Grit must not reach a sprinkler nozzle whose slot is 0.54 mm wide and 17 mm² in area, and the gardener should be able to lift the catcher out once the nozzle is unscrewed. It hangs in the riser's mouth (datum): the bore is Ø12.4 mm there and Ø13 mm at 21 mm down, where a moving tube ends. Above the mouth, a nozzle part with a Ø11.8 mm bore leaves 0.8 mm of height, inside a wall of Ø14.8 mm. The flat Ø8 mm head of a throttling screw comes down from above, its face moving from 6.3 to 8.4 mm below the mouth, and needs a seat there that it can close against. The flow is up to 17 L/min, and 500,000 are needed a year.

A moulded PP basket does both jobs in one piece.

Its rim, Ø14.2 by 0.8 mm, fills the height between riser and nozzle and is held there without a fastening. A flat on the rim takes the gate's stub and still covers the bore by 0.3 mm. Below it, a cup gives the screw's head room. The cup's floor lies 8.4 mm down, with a Ø7 mm throat that the Ø8 head can cover.

Under the throat hangs the sieve, with 16 slots of 0.3 mm at the top. The steel that forms them shuts against the core, so the basket tapers by about 3° to keep that contact from scraping. The slots run out at the bottom and widen to just under 0.5 mm, which is still narrower than the nozzle's 0.54 mm. Slots of 0.4 mm at the top would widen to nearly 0.6 mm and miss the need by about 0.05 mm: now and then a grain would pass that the nozzle's slot won't. The narrower slots offer about 16 × 0.39 × 8.6 = 54 mm², three times the nozzle's 17 mm², so a partly clogged basket still feeds it.

CAD program (FreeCAD, mm):

```python
"""Filter. Origin on the axis at the riser's shoulder, 5.5 mm (SPIGOT_H) below its mouth; Z points up. The floor round its throat is the throttle's seat."""

from math import radians, sin, tan

import FreeCAD as App
import Part
from FreeCAD import Vector

SLOPE = tan(radians(0.6))  # draft of the long faces
LEAN = 0.1  # draft of the short faces, over their height
ROOT = 0.5  # radius of inside corners
GATE_SINK = 0.6  # depth of the flat that keeps the gate's vestige clear of the wall round the rim
LEAD = 0.7
SPIGOT_H = 5.5
INSERT_BORE_R = 5.9
NUT_Z = 0.7
HEAD_T = 1.5
THROTTLE_TURNS = 3
FILTER_RIM_R, FILTER_RIM_T, FILTER_WALL, FILTER_CUP_R, THROAT_R, THROAT_H = 7.1, 0.8, 0.8, 5.3, 3.5, 1.3
BASKET_R, BASKET_Z, SIEVE_SLOTS, SIEVE_W = 2.95, -12.8, 16, 0.3
FILTER_TOP = SPIGOT_H + FILTER_RIM_T
THROAT_Z = NUT_Z - HEAD_T - THROTTLE_TURNS * LEAD


def outline(*points):
    """A closed face through (radius, height) points; a third number rounds that corner (not the last one)."""
    corners = [Vector(point[0], 0, point[1]) for point in points]
    edges = []
    last = corners[-1]
    for i, point in enumerate(points):
        corner = corners[i]
        if len(point) == 3:
            radius = point[2]
            back = (corners[i - 1] - corner).normalize()
            ahead = (corners[(i + 1) % len(corners)] - corner).normalize()
            half = back.getAngle(ahead) / 2
            start = corner + back * (radius / tan(half))
            middle = corner + (back + ahead).normalize() * (radius / sin(half) - radius)
            end = corner + ahead * (radius / tan(half))
            edges.append(Part.LineSegment(last, start).toShape())
            edges.append(Part.Arc(start, middle, end).toShape())
            last = end
        else:
            edges.append(Part.LineSegment(last, corner).toShape())
            last = corner
    return Part.Face(Part.Wire(edges))


def slot_section(inner_r, outer_r, width, z):
    """A rectangle across the +x axis at height z."""
    return Part.makePolygon([
        Vector(inner_r, -width / 2, z), Vector(outer_r, -width / 2, z),
        Vector(outer_r, width / 2, z), Vector(inner_r, width / 2, z),
        Vector(inner_r, -width / 2, z),
    ])


seat_r, outer_r = FILTER_CUP_R - LEAN, FILTER_CUP_R + FILTER_WALL
under, sieve_top, bottom = THROAT_Z - FILTER_WALL - LEAN, THROAT_Z - THROAT_H, BASKET_Z - FILTER_WALL
basket = outline(
    (0, bottom), (BASKET_R + FILTER_WALL, bottom), (THROAT_R + FILTER_WALL, under, 0.3), (seat_r + FILTER_WALL, under, 1),
    (outer_r, SPIGOT_H, LEAN), (FILTER_RIM_R, SPIGOT_H), (FILTER_RIM_R, FILTER_TOP), (INSERT_BORE_R, FILTER_TOP),
    (FILTER_CUP_R, SPIGOT_H), (seat_r, THROAT_Z, ROOT), (THROAT_R, THROAT_Z), (BASKET_R, BASKET_Z), (0, BASKET_Z),
).revolve(Vector(0, 0, 0), Vector(0, 0, 1), 360)

# one slot of the sieve, on the +x side
slot_bottom_r, slot_top_r = BASKET_R - 0.15, THROAT_R - 0.15
slot = Part.makeLoft([
    slot_section(slot_bottom_r, outer_r, SIEVE_W + 2 * (sieve_top - bottom) * SLOPE, bottom),
    slot_section(slot_top_r, outer_r, SIEVE_W, sieve_top),
], True, True)
slots = [
    slot.rotated(Vector(0, 0, 0), Vector(0, 0, 1), i * 360 / SIEVE_SLOTS)
    for i in range(SIEVE_SLOTS)
]

# what a gate's flat takes off the +x side of the rim
gate_flat = Part.makeBox(
    2 * GATE_SINK, 2 * FILTER_RIM_R, FILTER_RIM_T, Vector(FILTER_RIM_R - GATE_SINK, -FILTER_RIM_R, SPIGOT_H)
)

result = basket.cut(slots).cut(gate_flat)
Part.show(result)
```
